The upper half of a toy drone's camera housing must slide backward onto the drone's belly and click, and come off by a firm pull; 50,000 a year. From the housing's level seam under the craft's centre, two rails run from 3 mm in front to a stop 14 mm behind; their slots span 15.8 mm, with 11 mm open between the ledges, and are free from 11.2 to 13.0 mm up, over ledges 1 mm thick, while a fixed catch 7.4 mm wide has its rear face 16.5 mm in front and its lower edge 10.8 mm up. On the seam lie a 43 x 21 x 1 mm camera board, a 6.4 mm square camera head 18.5 to 22 mm in front with a 4 mm lens barrel to 27 mm, and a 4.8 mm antenna 19.3 mm to one side; three 1.4 mm screws close the housing at (-5, -7.5), (23.5, 4.5) and (3, 26.6) mm, behind and toward the antenna being positive.

It must hang on rails and still open by hand, so hooks and spring are moulded in one with the ABS skin, which is 1.0 mm thick.

Two hooks, 1.6 mm thick, leave 0.2 mm of height in the slots and have bevelled leading corners. Between them a tab 1.05 mm thick reaches forward, with its barb about 11.3 mm from the root. It bends 0.75 mm to pass the catch, a strain of 1.5 × 1.05 × 0.75 / 11.3² = 0.9%. The barb's rear slope of about 25 degrees lets it click in, and its 35 degree front slope lets it pull out again.

Windows in the roof let the mould's core form the undersides of hooks and tab, so no slides are needed.

Inside, two screw posts press on the camera board, and ribs locate the camera head. Beside the skin an open frame of three ribs and a bar holds the antenna in half-round seats, slightly tight. It covers little of the antenna and carries the third screw.

CAD program (build123d, mm):

```python
"""Pod top. x runs backward from under the craft's centre, y toward the antenna, z up from the housing's seam.

POD_SEAM, RAIL_LOW, CATCH_LOW and TAB_TOP are heights from the drone's own seam, 33.5 mm above the housing's."""

import functools
import math
from bisect import bisect
from build123d import *

DRAFT, FINE_DRAFT = 1.0, 0.6  # degrees: on posts and inner ribs; in the screw heads' bores
VENT_W = 1.1
CLEAR_D = 1.6
HEAD_ROOM = 3.0
BOSS_D = 3.4
PRESS = 0.08
POD_SEAM, POD_WALL = -33.5, 1.0
POD_ROWS = [  # along, half width, height, depth
    (-27, 3.6, 3.0, 2.9),
    (-25, 6.3, 4.5, 4.1),
    (-22, 8.8, 5.8, 5.2),
    (-15, 12.3, 7.8, 6.5),
    (-5, 14.4, 9.5, 7.0),
    (7, 15.2, 10, 7.0),
    (11, 15.2, 10, 6.9),
    (21, 14.3, 9.6, 6.3),
    (27, 12, 8.2, 5.3),
    (30.5, 8.6, 5.6, 3.9),
    (32, 5.4, 3.0, 2.4),
]
POD_FULL = 2.3
POD_SCREWS, POD_SCREW_SEAT, POD_BOSS_D = [(-5, -7.5), (23.5, 4.5), (3, 26.6)], 1.6, 5.1
POD_SLIT_X, POD_SLIT_Y, POD_SLIT_L = -14.5, 7.3, 3.6
POD_PILOT = -3.95
CAMERA_BOARD_T = 1
BARREL_D = 4
HEAD_FRONT, HEAD_BACK, HEAD_W = -22, -18.5, 6.4
ANTENNA_Y, ANTENNA_D, ANTENNA_FROM = 19.3, 4.8, -11
ANTENNA_TO = 26.5
COAX_X = -14.2
FRAME_RIBS, FRAME_OUT, FRAME_H, FRAME_DEPTH = [(-7.8, 2.4), (4.3, 3.0), (15.3, 2.4)], 25.2, 8.4, 4.8
FRAME_BAR, FRAME_BLEND = 1.8, 1.4
RAIL_FROM, RAIL_TO, RAIL_IN = -3, 14, 5.5  # the rails on the drone's belly
RAIL_SLOT, RAIL_LOW, RAIL_LEAD = 7.9, -23.3, 1.2
CATCH_Y, CATCH_LOW, TAB_W, TAB_ROOT = -16.5, -22.7, 7.4, -4  # the pod's catch
TAB_TIP, TAB_TOP, TAB_T = -19, -23.3, 1.05
TAB_BARB, TAB_RAMP, HOOK_T = 0.75, 35, 1.6


def tan(degrees):
    return math.tan(math.radians(degrees))


def between(rows, at):
    """The row at that place, on curves that pass through the given rows and never overshoot them."""
    k = min(max(bisect([r[0] for r in rows], at) - 1, 0), len(rows) - 2)
    rates = [[(v - u) / (b[0] - a[0]) for u, v in zip(a, b)] for a, b in zip(rows, rows[1:])]
    slopes = [rates[0], *([2 * p * q / (p + q) if p * q > 0 else 0 for p, q in zip(a, b)] for a, b in zip(rates, rates[1:])), rates[-1]]
    h = rows[k + 1][0] - rows[k][0]
    t = (at - rows[k][0]) / h
    return [(1 + 2 * t) * (1 - t) ** 2 * a + t * (1 - t) ** 2 * h * p + t * t * (3 - 2 * t) * b + t * t * (t - 1) * h * q
            for a, b, p, q in zip(rows[k], rows[k + 1], slopes[k], slopes[k + 1])]


def inside(rows, at, column, inset):
    """A size of the rows, less a wall that is measured square to the surface."""
    return min(between(rows, at + inset * math.cos(t))[column] - inset * math.sin(t) for t in steps(0, math.pi, 60))


def steps(start, end, count):
    return [start + (end - start) * k / count for k in range(count + 1)]


def arch(x, half, high, full, lean):
    """The section across x of a half shell, closed along the seam. full: 2 is an ellipse, 4 nearly square."""
    fine = []
    for t in steps(0, math.pi, 400):
        rise = round(math.sin(t), 9) ** (2 / full)
        fine.append(Vector(x, (half - tan(lean) * abs(high) * rise) * math.copysign(abs(math.cos(t)) ** (2 / full), math.cos(t)),
                           high * rise))
    run = [0]
    for a, b in zip(fine, fine[1:]):
        run.append(run[-1] + (b - a).length)
    spots = [(bisect(run, s) - 1, s) for s in steps(0, run[-1], 12)[1:-1]]
    points = [fine[0], *(fine[i] + (fine[i + 1] - fine[i]) * ((s - run[i]) / (run[i + 1] - run[i])) for i, s in spots), fine[-1]]
    ways = [Vector(0, -tan(lean), way * math.copysign(1, high)).normalized() * (run[-1] / 12) for way in (1, -1)]
    return Wire([Edge.make_spline(points, ways, parameters=list(range(13)), scale=False), Edge.make_line(points[-1], points[0])])


def post(d, z0, z1, at=(0, 0), draft=DRAFT):
    """A round boss or pin of diameter d at z0, which narrows toward z1; a negative draft widens it."""
    plane = Plane((*at, z0), z_dir=(0, 0, 1 if z1 > z0 else -1))
    if not draft:
        return Solid.make_cylinder(d / 2, abs(z1 - z0), plane)
    return Solid.make_cone(d / 2, d / 2 - abs(z1 - z0) * tan(draft), abs(z1 - z0), plane)


def block(x0, x1, y0, y1, z0, z1, draft=0):
    """A rib or pocket of these sizes at z0, which narrows toward z1; a negative draft widens it."""
    (x0, x1), (y0, y1), less = sorted((x0, x1)), sorted((y0, y1)), abs(z1 - z0) * tan(draft)
    if not draft:
        return Solid.make_box(x1 - x0, y1 - y0, abs(z1 - z0), Plane((x0, y0, min(z0, z1))))
    rings = [Wire.make_polygon([(x0 + e, y0 + e, z), (x1 - e, y0 + e, z), (x1 - e, y1 - e, z), (x0 + e, y1 - e, z)])
             for z, e in ((z0, 0), (z1, less))]
    return Solid.make_loft(rings, ruled=True)


def prism(plane, corners, depth):
    """A polygon on that plane, drawn out along its normal."""
    return Solid.extrude(Face(Wire.make_polygon([plane.from_local_coords(c) for c in corners])), plane.z_dir * depth)


def rod(d, start, end):
    return Solid.make_cylinder(d / 2, (Vector(end) - Vector(start)).length, Plane(start, z_dir=Vector(end) - Vector(start)))


@functools.cache
def pod_body(side, inset):
    """The pod's top (1) or bottom (-1) skin, or the room inside it."""
    x0, x1 = POD_ROWS[0][0] + inset, POD_ROWS[-1][0] - inset
    places = [x0 + (x1 - x0) * (0.3 * t + 0.7 * (1 - math.cos(math.pi * t)) / 2) for t in steps(0, 1, 26)]
    return Solid.make_loft([arch(x, inside(POD_ROWS, x, 1, inset), side * inside(POD_ROWS, x, 2 if side > 0 else 3, inset), POD_FULL, 3)
                            for x in places])


def antenna_frame(side):
    """Half of the frame beside the pod: three ribs, a bar that blends into them and a screw boss with a round end."""
    high = side * (FRAME_H if side > 0 else FRAME_DEPTH)
    with BuildPart() as frame:
        for x, width in FRAME_RIBS:
            with BuildPart():
                add(block(x - width / 2, x + width / 2, 6, FRAME_OUT, 0, high, 2))
                fillet(edges().filter_by(lambda e: abs(e.center().Z - high) < 0.01).sort_by(Axis.Y)[-1], abs(high) - 0.8)
        with BuildSketch():
            with Locations((FRAME_RIBS[0][0], FRAME_OUT - 0.2)):
                Rectangle(FRAME_RIBS[-1][0] - FRAME_RIBS[0][0], FRAME_BAR + FRAME_BLEND, align=(Align.MIN, Align.MAX))
            for (x0, w0), (x1, w1) in zip(FRAME_RIBS, FRAME_RIBS[1:]):
                with Locations((x0 + w0 / 2 - 0.1, FRAME_OUT - 0.2 - FRAME_BAR)):
                    RectangleRounded(x1 - x0 - (w0 + w1) / 2 + 0.2, 4 * FRAME_BLEND, FRAME_BLEND, align=(Align.MIN, Align.MAX),
                                     mode=Mode.SUBTRACT)
        extrude(amount=side * 1.6)
        with BuildPart():
            add(post(POD_BOSS_D + 0.1, 0, 4.6 if side > 0 else POD_PILOT - POD_WALL, POD_SCREWS[2]))
            fillet(edges().sort_by(Axis.Z)[-1 if side > 0 else 0], 0.5 if side > 0 else FRAME_BLEND)
    return frame.part


def pod_seats(grow):
    """The round seats in the pod's seam: for the lens, the antenna and its lead."""
    nose = POD_ROWS[0][0]
    return [rod(BARREL_D + 0.1 + grow, (nose - 1, 0, 0), (nose + 2.5, 0, 0)),
            rod(ANTENNA_D - PRESS + grow, (ANTENNA_FROM, ANTENNA_Y, 0), (ANTENNA_TO, ANTENNA_Y, 0)),
            rod(1.5 + grow, (COAX_X, 10, 0), (COAX_X, 14, 0))]


def pod_half(side):
    """What the pod's halves share: skin, frame, the ribs round the camera head, and the seats of lens and antenna."""
    with BuildPart() as posts:
        for at in POD_SCREWS[:2]:
            add(post(POD_BOSS_D if side > 0 else BOSS_D + 0.4, side * CAMERA_BOARD_T / 2, side * 12, at, -DRAFT))
        if side < 0:
            add(block(HEAD_BACK + 0.1, HEAD_BACK + 1.2, -4, 4, -1.2, -9, -DRAFT))
        add(block(HEAD_FRONT + 1, HEAD_FRONT + 2, -4, 4, side * (HEAD_W / 2 + 0.05), side * 9, -DRAFT))
        for y in (1, -1):
            add(block(HEAD_FRONT - 1.25, HEAD_FRONT - 0.15, y * (BARREL_D / 2 + 0.2), y * 9, side * 0.2, side * 9, -DRAFT))
            add(block(HEAD_FRONT - 0.5, HEAD_BACK - 0.8, y * (HEAD_W / 2 + 0.15), y * (HEAD_W / 2 + 1.25), side * 1.2, side * 9, -DRAFT))
        add(pod_body(side, POD_WALL / 2), mode=Mode.INTERSECT)
    with BuildPart() as half:
        add(pod_body(side, 0))
        add(antenna_frame(side))
        add(pod_body(side, POD_WALL), mode=Mode.SUBTRACT)
        add(posts.part)
        add(pod_seats(0), mode=Mode.SUBTRACT)
    return half.part


def pod_windows():
    """Openings in the pod's roof through which the core forms the undersides of its hooks and tab."""
    hook, tab = RAIL_LOW + 1 - POD_SEAM, TAB_TOP - TAB_T - POD_SEAM
    return [block(RAIL_FROM + 3, RAIL_TO - 0.1, side * (RAIL_IN - 0.2), side * (RAIL_SLOT - 0.2), hook, 7)
            for side in (1, -1)] + [block(TAB_TIP, TAB_ROOT, -TAB_W / 2, TAB_W / 2, tab, 4)]


hook, tab = RAIL_LOW + 1 - POD_SEAM, TAB_TOP - POD_SEAM
with BuildPart() as top:
    add(pod_half(1))
    add(pod_windows(), mode=Mode.SUBTRACT)
    for side in (1, -1):  # hooks that slide into the rails
        add(block(RAIL_FROM + 3, RAIL_TO - 0.1, side * (RAIL_IN - 1.3), side * (RAIL_IN - 0.2), 9.1, hook + HOOK_T))
        end, inner, outer = RAIL_TO - 0.1, RAIL_IN - 0.2, RAIL_SLOT - 0.2
        plan = [(RAIL_FROM + 3, inner), (end, inner), (end, outer - RAIL_LEAD), (end - 2 * RAIL_LEAD, outer), (RAIL_FROM + 3, outer)]
        add(prism(Plane.XY.offset(hook), [(x, side * y) for x, y in plan], HOOK_T))
    with BuildSketch(Plane.XY.offset(3)):
        with Locations((POD_SLIT_X, POD_SLIT_Y), (POD_SLIT_X, -POD_SLIT_Y)):
            SlotOverall(POD_SLIT_L, VENT_W, rotation=90)
    extrude(amount=6, mode=Mode.SUBTRACT)
    with BuildSketch(Plane.XZ):  # spring tab, whose barb clicks behind the catch and lets go at a firm pull
        barb, crest = CATCH_LOW - POD_SEAM + TAB_BARB, CATCH_Y + 0.1 + TAB_BARB / tan(TAB_RAMP)
        Polygon((TAB_ROOT + 2.5, 8.5), (TAB_ROOT + 2.3, tab), (crest + 3.3, tab), (crest + 0.4, barb), (crest, barb),
                (crest - (barb - tab) / tan(TAB_RAMP), tab), (TAB_TIP, tab),
                (TAB_TIP, tab - TAB_T), (TAB_ROOT, tab - TAB_T), (TAB_ROOT, 8.3), align=None)
    extrude(amount=TAB_W / 2 - 0.05, both=True)
    add([post(HEAD_ROOM, POD_SCREW_SEAT, 12, at, -FINE_DRAFT) for at in POD_SCREWS], mode=Mode.SUBTRACT)
    add([post(CLEAR_D, -1, POD_SCREW_SEAT, at, 0) for at in POD_SCREWS], mode=Mode.SUBTRACT)

result = top.part
```
